- Carries a small lamp board on top of a robot's toothed handle, where a class can see it.
- Datum: an M3 cross hole in the handle, at mid-width; x forward, z up.
- Handle: 9.4 thick. Its back runs 3.2 above the hole, rises 4° toward the rear and ends in a tooth's tip at x -4.8.
- Lamp board: 17 long, 15 wide, 1.6 thick, to lie level with its rear edge at x 0.9 and its underside at z 4.4, where its plug clears the handle's next tooth. The first 4 mm from that edge are free of parts and solder. The LED stands 5 from the edge; its collar, 5.8 across, begins 4.7 above the board.
- A plug goes on at the board's front end; pulling it off drags the board forward with up to 10 N.
- 100 a year.

The bracket is a saddle. Its underside follows the slope of the handle's back, and two legs reach down to the cross hole, so a single M3 screw holds it and the sloping seat keeps it from turning. The gap between the legs is 9.6 mm, which leaves 0.1 mm on each side of the handle. At 22.6 mm wide it takes a 25 mm screw with its nut just filled.

The board pushes into a slot in the front, 3.2 mm deep, 15.2 mm wide and 1.8 mm high, and is glued. The plug's 10 N acts on about 96 mm² of glued face, roughly 0.1 MPa. The body ends 4.1 mm ahead of the hole and 3 mm above the slot, so it stays below the LED's collar.

It is filament-printed in PLA on its back. The slot then opens upward and needs no support.

The part in CadQuery (millimetres):

```python
"""LED bracket.

x runs forward and z up from the handle's hinge axis; the brief's datum, the cross hole, is at x -78.7, z 44.2.
"""

import cadquery as cq

GAP = 0.2  # between printed faces that push together
M3_CLEAR = 3.4
CREST_W = 9.4
CREST_BACK = [(4.4, 3.8), (-2.6, 25), (-4, 27.6), (-4.5, 23.4), (-19, 42.8), (-19.5, 36), (-38.2, 51.2), (-38.4, 45.5), (-59.5, 52.2),
              (-59.6, 46), (-83.5, 47.7), (-82.7, 38.6), (-93.8, 35.4)]
CREST_HOLE = (-78.7, 44.2)
BRACKET_X, BRACKET_W, BRACKET_TOP, BRACKET_LEG_R, BRACKET_SLOT = (-83.8, -74.6), 22.6, 53.4, 4.1, 3.2
PCB_T = 1.6
LAMP_W = 15
LAMP_Z = 48.6

rear, front = BRACKET_X
(x0, z0), (x1, z1) = CREST_BACK[9:11]
tooth = [(x, z0 + (z1 - z0) * (x - x0) / (x1 - x0)) for x in (rear - 1, front + 1)]

foot = CREST_HOLE[1] - BRACKET_LEG_R
profile = (
    cq.Sketch()
    .polygon([(rear, BRACKET_TOP), (rear, foot + 2.6), (rear + 2.6, foot), (CREST_HOLE[0], foot),
              (front, CREST_HOLE[1] + 1), (front, BRACKET_TOP), (rear, BRACKET_TOP)])
    .push([CREST_HOLE])
    .circle(BRACKET_LEG_R)
    .circle(M3_CLEAR / 2, mode="s")
    .reset()
    .clean()
)
bracket = (
    cq.Workplane("XZ")
    .placeSketch(profile)
    .extrude(BRACKET_W / 2, both=True)
    .faces(">Z")
    .edges()
    .chamfer(0.8)
)

# the saddle sits on the tooth's back
saddle = (
    cq.Workplane("XZ")
    .polyline(tooth + [(front + 1, 30), (rear - 1, 30)])
    .close()
    .extrude(CREST_W / 2 + GAP / 2, both=True)
)
slot = (
    cq.Workplane("XY")
    .box(2 * BRACKET_SLOT, LAMP_W + GAP, PCB_T + GAP, centered=(True, True, False))
    .translate((front, 0, LAMP_Z))
)

result = bracket.cut(saddle).cut(slot)
```
